Inside a sealed cabinet a small fan stirs the air upward over warm coils. It needs a seat behind an upright plate.

Datum: the midpoint between two M4 studs, on the plate's rear face.
- Studs 28 apart, level, pointing rearward.
- Fan: 60 × 60 × 25, 64 g, air bore 57, with 5 mm tapping screws on a 50 × 50 square.
- Its axis is vertical, 34 behind the plate. Its lower face sits 12.5 above the studs.
- The air enters from below and must not be choked.
- The fan is mounted on the bench; the whole then goes onto the studs.
- Dry, warm air; van transport with 10 g knocks.
- 60,000 a year.

A shelf with one flange turned down is enough. I cut it from 1.5 mm galvanised sheet, holes and outline in one stroke, and fold it once on the brake. The zinc is already on the coil, so it needs no finishing.

The shelf is 63 wide and runs 65.5 back from the plate, just past the fan's frame. Its opening is the fan's full 57 bore, so it takes nothing from the inlet. That leaves 3 mm of metal at the sides and about 4 between the bore and each 5.5 screw hole.

The flange is 20 high and turns down, away from the fan, so its bend stays clear of the frame and its nuts can be reached from behind. In a 10 g knock the fan pulls with about 6 N at 34 mm. On 63 × 1.5 mm that is under 10 N/mm², and the 3 mm strips beside the opening see about 35.

CAD program (build123d, mm):

```python
"""Inner fan bracket. The origin is under the fan's middle; the flange lies against the shield's rear face."""

from typing import NamedTuple
from build123d import *

def grid(xs, heights):
    return [(x, h) for h in heights for x in xs]


def row(middle, pitch, count):
    return [middle + pitch * (k - (count - 1) / 2) for k in range(count)]


def pair(half):
    return -half, half


CLEAR = {3: 3.4, 4: 4.5, 5: 5.5, 6: 6.6, 8: 9, 10: 11}
BACK_Y = 163


class Fan(NamedTuple):
    side: float
    pitch: float  # of its screws
    bore: float
    hub: float
    blades: int

    @property
    def holes(self):
        return grid(pair(self.pitch / 2), pair(self.pitch / 2))


INNER_FAN = Fan(60, 50, 57, 31, 7)
TRAY_FLANGE = 20
POWER_BOARD_T = 2
BOARD_R = 3
STANDOFF_L = 12
PILLAR_L = 70
POWER_Y = BACK_Y - STANDOFF_L
POWER_TOP_Y = POWER_Y - POWER_BOARD_T
TRANSFORMER_X = -81
PLATE_T = 1.5
SHIELD_Y = POWER_TOP_Y - PILLAR_L
INNER_FAN_SPOT, INNER_BRACKET_H, INNER_BRACKET_W = (TRANSFORMER_X, 113), 324, 63  # it blows up at the transformers and chokes
SHIELD_STUDS = grid(row(INNER_FAN_SPOT[0], 28, 2), [INNER_BRACKET_H - 11])


def folded(points, t, r=None):
    """The section of a sheet t thick whose middle runs through the points, with bends of inside radius r."""
    with BuildLine() as middle:
        FilletPolyline(points, radius=(r or t) + t / 2)
    with BuildSketch() as section:
        trace(middle.line, line_width=t)
    return section.sketch


def corners(sheet, t):
    """The edges that run through a sheet's thickness."""
    return sheet.edges().filter_by(GeomType.LINE).filter_by(lambda edge: round(edge.length, 3) == t)


t, wall = PLATE_T, SHIELD_Y - INNER_FAN_SPOT[1]
with BuildPart() as bracket:
    with BuildSketch(Plane.YZ):
        add(folded([(wall + t / 2, t - TRAY_FLANGE), (wall + t / 2, t / 2), (INNER_BRACKET_W / 2, t / 2)], t))
    extrude(amount=INNER_BRACKET_W / 2, both=True)
    fillet(corners(bracket, t), BOARD_R)
    with BuildSketch():
        Circle(INNER_FAN.bore / 2)
        with Locations(INNER_FAN.holes):
            Circle(CLEAR[5] / 2)
    extrude(amount=t, mode=Mode.SUBTRACT)
    with BuildSketch(Plane.XZ):
        with Locations([(x - INNER_FAN_SPOT[0], h - INNER_BRACKET_H) for x, h in SHIELD_STUDS]):
            Circle(CLEAR[4] / 2)
    extrude(amount=-wall, mode=Mode.SUBTRACT)

result = bracket.part
```
